This part holds the water, ice basket and ice-making gear of a countertop ice maker and forms the cabinet's top; positions are x from the middle plane, y rearward and z above the worktop, in mm. The basket (224 wide, y −143 to −27, floor at z 165) hangs by lugs reaching x ±120 at z 255 over at least 1.5 L of water, while behind it a tray of 44 radius turns about y 84, z 321, and 24 mm ice falls from fingers ending at z 297 and is swept forward into the basket. Bearing plates hang at x ±121.5, y 32.5 and 125.5; supports meet it at (±55, −120, 64) and (±12, 146, 328.5), an electrical box at (94, 14 and 114, 236), two 8 mm hoses below; on the rim sit a lid and, behind it, a rear cover screwed at (±132, 20) and (±70, 147), and a sensor arm screwed at (123, 20.5), whose wires go down at (115.8, 20.3); the right bearing plate carries the tray's 49 mm motor, centred at y 84, z 307 with its outer face at x 136.4, which slides 8.4 outward and then drops 14 to come off, and two refrigerant pipes in foam pass the rim within x 87 to 117, y 135 to 156; the 290 wide cabinet walls end at z 328.5, falling 17° ahead of y 0; it must be fit for food, bear a 25 N jug, and 100,000 are needed yearly.

One ABS moulding does all this without a joint that could leak. Walls are 2.5 mm, and the inside opens upward with 1° of draft, so one core forms it.

The reservoir's floor is at z = 80. Up to a moulded mark at 160, just under the basket, it holds about 225 × 112 × 80 mm, or 2.0 L. A 6 mm ledge at 255 takes the basket's lugs, and four ribs keep the basket off the rear wall.

Behind, the shelf dips to 256 under the fingers and rises to 265 at its front edge. The dip gives the ice more room to fall, and a 10 mm gutter at the left drains it. A 7 mm deep sump feeds both hose spigots, so little water is left behind.

The rim follows the cabinet's slope and overlaps the walls by a skirt. Ribs inside the walls' top edges stop a hand from pushing them in. The bosses for the electrical box have four gussets each, since plugs are pushed into it from the side.

The model, in CadQuery:

```python
"""Tank."""

from math import asin, cos, degrees, radians, sin, sqrt, tan
import cadquery as cq

HALF, BACK, BACK_R, SEAM = 145, 158, 5.6, 6
NOSE, NOSE_R, BOW_R = -147, 24, 550  # front corners and bowed front
RIM_Z, SLOPE, KNEE, KNEE_R, SKIRT, PROUD = 331, 17, -149, 40, 10, 2.4
WALL, SHELL, DRAFT, RIM_RIB = 2.5, 2.2, 0.6, 6
PANEL = 0.6
TOP_Z = RIM_Z - WALL
POST_W = 44
POST_SCREWS = [(-12, 146), (12, 146)]
STAY_Y = -130
STAY_TOP = 64
STAY_SCREWS = [(s * 55, STAY_Y + 10) for s in (-1, 1)]
PILOT = 2.7
CLEAR = 3.9
SMALL_PILOT = 2.3
BOSS = 7
WELL, WELL_FRONT, WELL_R, STEP_TOP, STEP_KNEE = 122.5, -145, 6, 12, (-20.5, 293)
LEDGE, LEDGE_Z, TANK_Z, WELL_LEAN = 6, 255, 80, 3  # basket ledge and reservoir floor
CHAMBER, CHAMBER_BACK, SHELF_Z, SHELF_R, SHELF_EDGE = 110, 132, 265, 12, 2.5
PIT, PIT_R, GUTTER_X, GUTTER_W = (38, 256), 60, -91, 10  # the shelf dips under the fingers, so that the ice falls clear, and drains at the left
MARK_Z, MARK_W = 160, 36  # fill mark
RIB_PITCH, RIB_W, RIB_OUT, RIB_Z = 55, 3, 4, 165  # ribs that keep the basket off the wall
SUMP, SUMP_D, SUMP_DEEP, OUTLET_Y, OUTLET_Z = (-20, -85), 44, 7, (-96, -74), 55
SPRUE, SPRUE_D = (SUMP[0] + 13, SUMP[1], OUTLET_Z), 4.6  # stub of the sprue
SPIGOT = 8.6
BORE = 5.4
COVER_SCREWS = [(-132, 20), (132, 20), (-70, 147), (70, 147)]
AXIS = (84, 321)
CHEEK_X = 112.8
CHEEK_Y = (-45, 35)
EAR_X = 121.5
EAR_Y = (-51.5, 41.5)
CHEEK_OUT = CHEEK_X + WALL
MOTOR_BAY = 21
ARM_SCREW = (123, 20.5)
WIRE_HOLE = (115.8, 20.3)
WIRE_PASS = (6.2, 8.4)
SUCTION_X = 106.5
COLD_X = 88
COLD_Y = 145.5
LAGGING_D = 21
MAIN_AT = (64, 187)
MAIN = (130, 90)
BOX_X = 101.5
BOX_EARS = 100
BOX_REACH = 7.5
BOX_TOP = MAIN_AT[1] + MAIN[1] / 2 + 4
GUSSET_R, GUSSET_T, GUSSET_H = 11, 1.7, 28  # on the two bosses that the box hangs from
Z = cq.Vector(0, 0, 1)


def lean(height, angle=DRAFT):
    return abs(height) * tan(radians(angle))


def polar(r, angle, at=(0, 0)):
    return at[0] + r * cos(radians(angle)), at[1] + r * sin(radians(angle))


def block(x0, x1, y0, y1, z0, z1):
    return cq.Solid.makeBox(abs(x1 - x0), abs(y1 - y0), abs(z1 - z0), cq.Vector(min(x0, x1), min(y0, y1), min(z0, z1)))


def peg(at, way, d, length, draft=DRAFT):
    """A pin of diameter d at its root, narrowing along its way."""
    at = cq.Vector(*at)
    if draft:
        return cq.Solid.makeCone(d / 2, d / 2 - lean(length, draft), length, at, way)
    return cq.Solid.makeCylinder(d / 2, length, at, way)


def tub(x0, x1, y0, y1, z0, z1, draft=1, r=0):
    """A block that narrows from z0 to z1, with round corners."""
    width, depth = abs(x1 - x0), abs(y1 - y0)
    ends = ((z0, 0), (z1, 2 * lean(z1 - z0, draft)))
    wires = [
        cq.Face.makePlane(depth - narrow, width - narrow, cq.Vector((x0 + x1) / 2, (y0 + y1) / 2, z), Z).outerWire()
        for z, narrow in ends
    ]
    part = cq.Workplane(obj=cq.Solid.makeLoft(wires, True)).clean()
    if r:
        part = part.edges().filter(lambda e: min(z0, z1) + 1 < e.Center().z < max(z0, z1) - 1).fillet(r)
    return part


def barbed(tip, way, length, draft=-DRAFT):
    """A spigot for the hose, from its tip to its root."""
    return cq.Workplane(obj=peg(tip, way, SPIGOT, length, draft)).union(peg(tip, way, SPIGOT - 0.4, 3, -8))


def figure(corners):
    """A polygon; a third number rounds that corner."""
    points = [c[:2] for c in corners]
    sketch = cq.Sketch().polygon(points + points[:1])
    for c in corners:
        if len(c) > 2:
            sketch = sketch.reset().vertices(cq.selectors.NearestToPointSelector((c[0], c[1], 0))).fillet(c[2])
    return sketch.reset()


def across(corners, x0, x1):
    """A side profile of (y, z) corners, drawn from x0 to x1."""
    return cq.Workplane("YZ", origin=(x0, 0, 0)).placeSketch(figure(corners)).extrude(x1 - x0)


def tapered(shape, grow, z0, z1, draft=DRAFT):
    """The outline shape(grow) at z0, narrowing toward z1."""
    ends = ((z0, grow), (z1, grow - lean(z1 - z0, draft)))
    wires = [shape(g).val().moved(cq.Location(cq.Vector(0, 0, z))) for z, g in ends]
    return cq.Workplane(obj=cq.Solid.makeLoft(wires, True))


NOSE_X = HALF - lean(SEAM - NOSE) - NOSE_R / cos(radians(DRAFT))  # the front panel's sides close in by their draft
BOW_Y = NOSE + sqrt((BOW_R - NOSE_R) ** 2 - NOSE_X ** 2)


def plan(grow=0):
    """The cabinet from above."""
    turn = degrees(asin(NOSE_X / (BOW_R - NOSE_R))) - 90
    side, mid, bow = (polar(NOSE_R + grow, a, (NOSE_X, NOSE)) for a in (-DRAFT, (turn - DRAFT) / 2, turn))
    r = max(BACK_R + grow, 1)
    half, back, k = HALF + grow, BACK + grow, r * (1 - sqrt(0.5))
    return (
        cq.Workplane("XY")
        .moveTo(-bow[0], bow[1])
        .threePointArc((0, BOW_Y - BOW_R - grow), bow)
        .threePointArc(mid, side)
        .lineTo(half, SEAM)
        .lineTo(half, back - r)
        .threePointArc((half - k, back - k), (half - r, back))
        .lineTo(r - half, back)
        .threePointArc((k - half, back - k), (-half, back - r))
        .lineTo(-half, SEAM)
        .lineTo(-side[0], side[1])
        .threePointArc((-mid[0], mid[1]), (-bow[0], bow[1]))
        .close()
    )


def rim_prism(inset=0):
    """The drafted outline that the rim and the shut lid share."""
    return tapered(plan, PROUD - inset + lean(RIM_Z - 260), 260, 380)


def deck(rise=0):
    """All below the rim's top raised by so much."""
    z, low = RIM_Z + rise, RIM_Z + rise - lean(KNEE, SLOPE)
    return across([(-250, low), (KNEE, low, KNEE_R), (0, z), (250, z), (250, -50), (-250, -50)], -250, 250)


def well_back(z):
    """The y of the wall under the shelf."""
    return STEP_KNEE[0] + (z - STEP_KNEE[1]) * tan(radians(WELL_LEAN))


def hollow(grow=0):
    """The room in the tank: reservoir, basket bay, and the ice chamber over the shelf."""
    knee = STEP_KNEE[0] + grow

    def under(*top):
        return across([(-250, 0), (well_back(0) + grow, 0), *top, (-250, RIM_Z)], -250, 250)

    reservoir = (
        tub(LEDGE - WELL - grow, WELL - LEDGE + grow, WELL_FRONT - grow, 50, RIM_Z, TANK_Z - grow)
        .intersect(under((well_back(RIM_Z) + grow, RIM_Z)))
        .edges().filter(lambda e: TANK_Z - grow + 1 < e.Center().z < RIM_Z - 1).fillet(WELL_R + grow)
        .faces("<Z").edges().fillet(WELL_R - 1 + grow)
    )
    (y, z), ramp = PIT, (SHELF_Z - PIT[1]) / (PIT[0] - well_back(SHELF_Z))
    chamber = (
        tub(-CHAMBER - grow, CHAMBER + grow, -80, CHAMBER_BACK + grow, RIM_Z, 200)
        .intersect(across([(y - 130, z + 130 * ramp - grow), (y, z - grow, PIT_R + grow), (y + 130, z + lean(130, 1) - grow), (y + 130, 400), (y - 130, 400)], -200, 200))
        .edges().filter(lambda e: e.Center().z < RIM_Z - 1 and e.Center().y > -60).fillet(SHELF_R + grow)
    )
    low = z - 1 - grow
    gutter = tub(GUTTER_X - GUTTER_W / 2 - grow, GUTTER_X + GUTTER_W / 2 + grow, -60, y + 10 + grow, SHELF_Z + 10, 200).intersect(
        across([(y - 130, low - lean(130, 1)), (y + 130, low + lean(130, 1)), (y + 130, 400), (y - 130, 400)], -200, 200)
    )
    part = (
        tub(-WELL - grow, WELL + grow, WELL_FRONT - grow, 80, RIM_Z, LEDGE_Z - grow, r=WELL_R + grow)
        .intersect(under((knee, STEP_KNEE[1]), (STEP_TOP + 1.3 * grow, RIM_Z)))
        .union(reservoir.add(chamber))
    )
    if not grow:

        def on_shelf_edge(e):
            c = e.Center()
            return abs(c.x) < CHAMBER and SHELF_Z - 1 < c.z < RIM_Z - 1 and -30 < c.y < 0 and all(v.Y < STEP_TOP + 1 for v in e.Vertices())

        part = part.edges().filter(on_shelf_edge).fillet(SHELF_EDGE)
    return part.union(gutter)


EAR_SCREWS = [(s * EAR_X, AXIS[0] + y) for s in (-1, 1) for y in EAR_Y]
BOX_SCREWS = [(BOX_X - BOX_REACH, MAIN_AT[0] + s * BOX_EARS / 2) for s in (-1, 1)]
UNDER_BOSSES = [(*at, BOX_TOP, PIT[1]) for at in BOX_SCREWS] + [(*at, STAY_TOP, TANK_Z) for at in STAY_SCREWS]
TAIL_WAY = (COLD_X - 4, SUCTION_X + 12, COLD_Y - LAGGING_D / 2 - 0.3)  # where the lagged tails pass the rim


def tank_notches():
    """Slots for the tray's shafts in the chamber's walls."""
    return [tub(s * (CHAMBER - 3), s * (CHAMBER + WALL + 1), AXIS[0] - 8.5, AXIS[0] + 8.5, RIM_Z, AXIS[1] - 7.5, 3) for s in (-1, 1)]


def cross(at, z0, z1, draft):
    """Two ribs at right angles through a boss."""
    (x, y), reach, half = at, GUSSET_R, GUSSET_T / 2
    return tub(x - reach, x + reach, y - half, y + half, z0, z1, draft).union(tub(x - half, x + half, y - reach, y + reach, z0, z1, draft))


def rim_ribs():
    """They stand inside the panels' top edges, so that a hand can't push these in."""
    low, side, back = TOP_Z - RIM_RIB, HALF - PANEL - 0.6, BACK - PANEL - 0.6
    ribs = (
        tapered(plan, -WALL - 0.3, RIM_Z, 270)
        .intersect(deck(-1))
        .intersect(tub(-200, 200, -250, SEAM - 2, RIM_Z, 270))
        .cut(tapered(plan, -WALL - 2.2, 270, RIM_Z))
        .cut(deck(-WALL - RIM_RIB))
    )
    for s in (-1, 1):
        ribs.add(tub(s * (side - 1.7), s * side, SEAM + 9, BACK - 10, TOP_Z, low, DRAFT))
        ribs.add(tub(s * POST_W, s * (HALF - 10), back - 1.7, back, TOP_Z, low, DRAFT))
    return ribs


def on_rim(e):
    """Whether an edge runs round the top of the rim."""
    c = e.Center()
    level = RIM_Z - lean(min(max(c.y, KNEE), 0), SLOPE)
    return abs(c.z - level) < 1 and abs(c.x) + abs(c.y) > HALF + 5 or c.z > RIM_Z - 1 and abs(c.x) > 1


part = rim_prism().intersect(deck()).edges().filter(on_rim).fillet(1.5)
part = part.cut(deck(-SKIRT)).cut(rim_prism(SHELL - 0.1).intersect(deck(-WALL)))
part = part.union(hollow(WALL).intersect(deck(-1)))
part = part.union(rim_ribs())
part = part.union(peg((*SUMP, TANK_Z), -Z, SUMP_D + 2 * WALL, SUMP_DEEP + WALL, 1))  # sump, outlets and bosses
part = part.union(peg(SPRUE, Z, SPRUE_D, TANK_Z - SUMP_DEEP - OUTLET_Z, -DRAFT))
for y in OUTLET_Y:
    part = part.union(barbed((SUMP[0], y, OUTLET_Z), Z, TANK_Z - SUMP_DEEP - OUTLET_Z))
part = part.union(cq.Workplane().add([peg((x, y, RIM_Z - 8), Z, BOSS, 7, -DRAFT) for x, y in EAR_SCREWS + [ARM_SCREW]]))
part = part.union(cq.Workplane().add([peg((x, y, z), Z, BOSS, floor + 3 - z, -DRAFT) for x, y, z, floor in UNDER_BOSSES]))
for at in BOX_SCREWS:
    part = part.union(cross(at, BOX_TOP + GUSSET_H, BOX_TOP, DRAFT).intersect(cq.Workplane(obj=peg((*at, BOX_TOP), Z, BOSS - 1, GUSSET_H, -25))))
part = part.cut(hollow()).cut(peg((*SUMP, TANK_Z), -Z, SUMP_D, SUMP_DEEP, 1))

edge = well_back(SHELF_Z)
rib = across([(edge + 2.4, SHELF_Z - 0.4), (edge - RIB_OUT, SHELF_Z - 3, 3), (edge - RIB_OUT - lean(SHELF_Z - RIB_Z), RIB_Z), (well_back(RIB_Z) + 1, RIB_Z)], -9, 9)
rib = rib.intersect(tub(-RIB_W / 2 - lean(SHELF_Z - RIB_Z), RIB_W / 2 + lean(SHELF_Z - RIB_Z), -60, 0, RIB_Z, SHELF_Z, DRAFT))
for i in range(4):
    part = part.union(rib.translate((RIB_PITCH * (i - 1.5), 0, 0)))
part = part.union(tub(-MARK_W / 2, MARK_W / 2, well_back(MARK_Z) - 1.8, 0, MARK_Z - 35, MARK_Z).intersect(hollow(WALL / 2)))

part = part.cut(cq.Workplane().add([peg((SUMP[0], y, OUTLET_Z), Z, BORE, TANK_Z - OUTLET_Z, -DRAFT) for y in OUTLET_Y]))
for d, places in ((PILOT, EAR_SCREWS), (SMALL_PILOT, [ARM_SCREW]), (CLEAR, COVER_SCREWS + POST_SCREWS)):
    part = part.cut(cq.Workplane().add([peg((x, y, RIM_Z), -Z, d, 9, 0) for x, y in places]))
part = part.cut(cq.Workplane().add([peg((x, y, z), Z, PILOT + 0.1, floor - 2 - z) for x, y, z, floor in UNDER_BOSSES]))
for s in (-1, 1):
    part = part.cut(block(s * (CHAMBER + WALL), s * (HALF - 3), AXIS[0] + CHEEK_Y[0] - 0.3, AXIS[0] + CHEEK_Y[1] + 0.3, TOP_Z - 1, RIM_Z))  # bays of the drive
part = part.cut(tub(CHEEK_OUT + 20, HALF + 0.2, AXIS[0] - MOTOR_BAY, AXIS[0] + MOTOR_BAY, RIM_Z - SKIRT, RIM_Z, DRAFT))  # room to draw the motor out of its socket
part = part.cut(tub(*TAIL_WAY, BACK - PANEL, RIM_Z - SKIRT, RIM_Z, DRAFT))
for notch in tank_notches():
    part = part.cut(notch)
part = part.cut(cq.Workplane("XY", origin=(*WIRE_HOLE, TOP_Z)).box(*WIRE_PASS, WALL, centered=(True, True, False)))

result = part
```
